Datum: the top of a toy's deck, on the output axis; front is -y.
- Job: the lower half of a small gearbox. It holds the gears' lower ends and fixes the box to the deck without tools.
- Deck: two pockets at (±12.5, -12.5), 16.5 mm square, 6 deep, corners R4. Their 1.1 mm floors have slots 7 x 2.6 along the outer sides, whose outer edges are at x = ±20.7.
- Upper half: meets at z = 21, 34.2 x 65.5 mm, centred on y = -15.65. Its four spigots, 4 mm across and 1 long, stand at (±13.3, -44.6) and (±13.3, 13.3), with pilots for 2 x 8 tapping screws driven from below.
- Output gear: journal 7.2 mm from z = 10 to 15, wheel 21.8 across resting at 15.
- Gear pins: 2 mm, from z = 7, at (-7.45, -11) and (4.37, -13.35); their gears rest at 20.3 and 14.5.
- Worst torque 0.08 N m. Gears should be visible. 50,000 a year.

See-through ABS shows the gears, is tough enough for hooks, and moulds cheaply at this volume.

Two 16.3 mm plugs fill the pockets and take the torque: 0.08 N m over 25 mm is 3.2 N. A 6 mm wide hook on the outer side of each passes through its slot and catches about 0.6 mm under the floor. The mould's core reaches the barbs through gaps in the flange, so they need no slide.

The output journal runs in a 7.45 mm bore, in a boss whose top at z = 15 carries the wheel. Each pin stands in a blind boss, held closely over its lowest 3 mm; above that the hole widens by its draft. The bosses end where their gears rest.

Walls are 1.2 mm at the seam and thicken to about 1.6 at the 1.3 mm floor. The screws' heads sit at z = 17.5, deep inside 6.8 mm posts, so 8 mm screws reach well into the upper half. Recesses 4.1 mm across take its spigots and line up the halves.

The model, in CadQuery:

```python
"""Lower case. The origin is on the deck, on the output axis."""

import cadquery as cq
from math import acos, atan2, cos, degrees, hypot, radians, sin, tan

DRAFT = 0.6
WALL = 1.3
LEAD_IN = 0.4
PITCH = 12.5
POCKET_W = 16.5
POCKET_R = 4
POCKET_DEPTH = 6
POCKET_WALL = 1.1
CASE_W, CASE_FRONT, CASE_REAR, CASE_R = 34.6, -48.6, 17.3, 3.8
CASE_L, CASE_Y = CASE_REAR - CASE_FRONT, (CASE_REAR + CASE_FRONT) / 2
SEAM_Z = 21
CASE_BLEND, SEAM_CHAMFER = 1.2, 0.3
CASE_RIBS = (-36.5, -30, -23.5, -8, -1.5, 5)
PLUGS = [(-PITCH, -PITCH), (PITCH, -PITCH)]
HOOK_W, HOOK_X, HOOK_BARB, FLANGE_X, FLANGE_L = 6, 20.55, 0.75, 21.3, 19
CASE_SCREWS = [(s * (CASE_W / 2 - 4), y) for s in (-1, 1) for y in (CASE_FRONT + 4, CASE_REAR - 4)]
SCREW_HEAD_D = 3.8
SCREW_CLEAR = 2.3
SCREW_SEAT_Z = 17.5
MODULE = 0.5
WHEEL_TEETH, FIRST_PINION, SECOND_TEETH, SECOND_PINION, OUTPUT_TEETH = 20, 12, 36, 14, 42
WORM_PITCH_D = 4.8
PIN_D = 2
PIN_Z = 7
PIN_SEAT = 3
PIN_BOSS_D = 4
OUTPUT_Z = 15
FIRST_Z = 20.3
JOURNAL_D = 7.2
JOURNAL_PLAY = 0.25


def polar(r, angle):
    return r * cos(radians(angle)), r * sin(radians(angle))


def lean(height, draft=DRAFT):
    return abs(height) * tan(radians(draft))


FIRST_CENTRES = MODULE * (FIRST_PINION + SECOND_TEETH) / 2 + 0.05
SECOND_CENTRES = MODULE * (SECOND_PINION + OUTPUT_TEETH) / 2 + 0.05
PIN_A = (-(WORM_PITCH_D + MODULE * WHEEL_TEETH) / 2 - 0.05, -11)
REACH_A = hypot(*PIN_A)
PIN_B = polar(SECOND_CENTRES, degrees(atan2(PIN_A[1], PIN_A[0]) + acos((REACH_A**2 + SECOND_CENTRES**2 - FIRST_CENTRES**2) / (2 * REACH_A * SECOND_CENTRES))))


def post(points, d, z0, z1, draft=DRAFT):
    """A round boss or core pin at each point: d across at z0, narrowing by its draft toward z1."""
    height = abs(z1 - z0)
    base, way = cq.Vector(0, 0, z0), cq.Vector(0, 0, 1 if z1 > z0 else -1)
    if draft:
        solid = cq.Solid.makeCone(d / 2, d / 2 - lean(height, draft), height, base, way)
    else:
        solid = cq.Solid.makeCylinder(d / 2, height, base, way)
    return cq.Workplane("XY").pushPoints(points).eachpoint(lambda loc: solid.moved(loc))


def prism(outline, z0, z1, at=(0, 0), draft=DRAFT):
    """An outline drawn on XY, extruded from z0 to z1 and narrowing by its draft."""
    return cq.Workplane("XY", origin=(*at, z0)).placeSketch(outline).extrude(z1 - z0, taper=draft)


def pad(width, length, r=0):
    """A rectangle, with rounded corners if r is given."""
    outline = cq.Sketch().rect(width, length)
    return outline.vertices().fillet(r).reset() if r else outline


def lead_in(points, d, z, way):
    """The chamfer for the mouth, at z, of a bore that runs up (1) or down (-1)."""
    return post(points, d + 2 * LEAD_IN, z, z + way * (LEAD_IN + 0.2), 45)


def case_outline(z, inset=0):
    """The gear case's plan at height z."""
    less = lean(z) + inset
    return pad(CASE_W - 2 * less, CASE_L - 2 * less, CASE_R - less)


HOOK_Z = -POCKET_DEPTH - POCKET_WALL - 0.2

hook = (
    cq.Workplane("XZ")
    .polyline([(HOOK_X - 1.5, 0), (HOOK_X - 1.2, HOOK_Z - 2), (HOOK_X - 0.2, HOOK_Z - 2), (HOOK_X + HOOK_BARB, HOOK_Z - 0.4),
               (HOOK_X + HOOK_BARB, HOOK_Z), (HOOK_X, HOOK_Z), (HOOK_X - 0.15, 0)])
    .close()
    .extrude(HOOK_W, both=True)
    .intersect(prism(pad(3 * HOOK_X, HOOK_W), 0, HOOK_Z - 2))
)

plug = (
    prism(pad(POCKET_W - 0.2, POCKET_W - 0.2, POCKET_R), 0, 0.6 - POCKET_DEPTH, draft=1.2)
    .cut(prism(pad(POCKET_W - 2.6, POCKET_W - 2.6, POCKET_R - 1.2), 0.6 - POCKET_DEPTH, 0))
    .cut(prism(pad(5, HOOK_W + 2.6), 0.6 - POCKET_DEPTH, 0, at=(POCKET_W / 2, 0)))
    .union(hook.translate((-PITCH, 0, 0)))
)

RIB_TOP_R = 2.1 - lean(14.5)
rib = (
    cq.Workplane(cq.Plane(origin=(CASE_W / 2 + 0.4, 0, 0), xDir=(0, 1, 0), normal=(1, 0, lean(1))))
    .moveTo(-2.1, 0)
    .lineTo(2.1, 0)
    .lineTo(RIB_TOP_R, 14.5)
    .threePointArc((0, 14.5 + RIB_TOP_R), (-RIB_TOP_R, 14.5))
    .close()
    .extrude(-0.8)
    .cut(cq.Workplane("XY").box(2 * CASE_W, 20, 2 * CASE_BLEND))
)

flange = (
    cq.Workplane("XY", origin=(0, -PITCH, 0))
    .rect(2 * FLANGE_X, FLANGE_L)
    .extrude(WALL)
    .edges("|Z")
    .fillet(2.4)
    .cut(
        cq.Workplane("XY", origin=(0, -PITCH, 0))
        .pushPoints([(s * (HOOK_X - 0.15 + 1), 0) for s in (-1, 1)])
        .rect(2, HOOK_W + 0.6)
        .extrude(WALL)
    )
)

case = prism(case_outline(0), 0, SEAM_Z, at=(0, CASE_Y))
case = case.faces("<Z").edges().fillet(CASE_BLEND - 0.05)
case = case.faces(">Z").edges().chamfer(SEAM_CHAMFER)
for y in CASE_RIBS:
    for angle in (0, 180):
        case = case.union(rib.rotate((0, 0, 0), (0, 0, 1), angle).translate((0, y, 0)))
case = case.union(flange)
case = case.cut(prism(case_outline(SEAM_Z, 1.2), SEAM_Z, WALL, at=(0, CASE_Y)))
for (x, y), angle in zip(PLUGS, (180, 0)):
    case = case.union(plug.rotate((0, 0, 0), (0, 0, 1), angle).translate((x, y, 0)))

case = (
    case.union(post(CASE_SCREWS, 6.8, WALL, SEAM_Z))
    .cut(post(CASE_SCREWS, SCREW_HEAD_D + 0.7, 0, SCREW_SEAT_Z))
    .cut(post(CASE_SCREWS, SCREW_CLEAR, SEAM_Z, SCREW_SEAT_Z))
    .cut(post(CASE_SCREWS, 4.1, SEAM_Z, SEAM_Z - 1.1, 0))
)

for pin, top in ((PIN_A, FIRST_Z), (PIN_B, OUTPUT_Z - 0.5)):
    case = (
        case.union(post([pin], PIN_BOSS_D + 2 * lean(top), WALL, top))
        .cut(post([pin], PIN_D + 0.04 + 2 * lean(top - PIN_Z - PIN_SEAT), top, PIN_Z + PIN_SEAT))
        .cut(post([pin], PIN_D + 0.04, PIN_Z + PIN_SEAT, PIN_Z, 0))
        .cut(lead_in([pin], PIN_D - 0.2, top, -1))
    )
case = case.cut(post([PIN_A], PIN_D + 0.2, 0, PIN_Z - WALL))

case = (
    case.union(post([(0, 0)], JOURNAL_D + 3.1, WALL, OUTPUT_Z))  # the output's lower bearing
    .cut(post([(0, 0)], JOURNAL_D + JOURNAL_PLAY, OUTPUT_Z, WALL))
    .cut(lead_in([(0, 0)], JOURNAL_D + JOURNAL_PLAY, OUTPUT_Z, -1))
)

result = case
```
